Six of these fasten a contactor's plastic cover to its steel floor for good, squeezing a gasket on the way. From the floor's underside, each passes 2 mm of steel with a 2.7 mm hole, 1.5 mm of squeezed gasket with a 3 mm hole, and 5 mm of glass-filled plastic with a 2.7 mm hole. On the plastic side there is 8.4 mm between two gussets, and the flange ends 3.5 mm from the hole's centre. A knock of 20 g loads one fastener with 50 N at most. They are exposed to road salt, must not crack the plastic, and 1.2 million are used a year.

A semi-tubular rivet in soft C10C steel suits this joint: only its thin end is formed, so the plastic sees far less force than under a solid rivet. It is cold headed and hollowed in two blows, then zinc plated.

The shank is 2.5 mm, 0.1 mm clear all round in the steel and plastic. The factory head, 5 mm across and 1 mm high, goes under the steel. The hollow end rolls out to 4.2 mm on the plastic, inside both the gussets and the flange edge.

The 1.6 mm bore goes 1.5 mm below the flange's face. The weakest ring is 2.9 mm², so 50 N gives 17 MPa. The grip is 2 + 1.5 + 5 = 8.5 mm.

CAD program (FreeCAD, mm):

```python
"""Rivet. Semi-tubular, as set: head under the base, rolled end on the flange."""

import FreeCAD as App
import Part
from FreeCAD import Vector

sheet = 2
gasket_t = 2
gasket_squeeze = 0.5
rivet_d = 2.5
rivet_bore = 1.6
rivet_bore_depth = 1.5
rivet_roll_d, rivet_roll_h, head_edge = 4.2, 0.9, 0.6
rivet_head_d, rivet_head_h = 5, 1
flange_t = 5
base_z = rivet_head_h
gasket_z = base_z + sheet
housing_z = gasket_z + gasket_t - gasket_squeeze
rivet_grip = housing_z + flange_t - base_z
rivet_top = rivet_grip + rivet_roll_h

head = Part.makeCylinder(rivet_head_d / 2, rivet_head_h, Vector(0, 0, -rivet_head_h))
head_edges = [e for e in head.Edges if e.CenterOfMass.z < -rivet_head_h + 1e-6]
head = head.makeFillet(head_edge, head_edges)

shank = Part.makeCylinder(rivet_d / 2, rivet_grip)
roll = Part.makeCylinder(rivet_roll_d / 2, rivet_roll_h, Vector(0, 0, rivet_grip))
bore = Part.makeCylinder(
    rivet_bore / 2,
    rivet_bore_depth + rivet_roll_h,
    Vector(0, 0, rivet_grip - rivet_bore_depth),
)

rivet = head.fuse(shank).fuse(roll).cut(bore).removeSplitter()
roll_edges = [e for e in rivet.Edges if e.CenterOfMass.z > rivet_top - 1e-6]
rivet = rivet.makeFillet(head_edge, roll_edges)

result = rivet
Part.show(result)
```
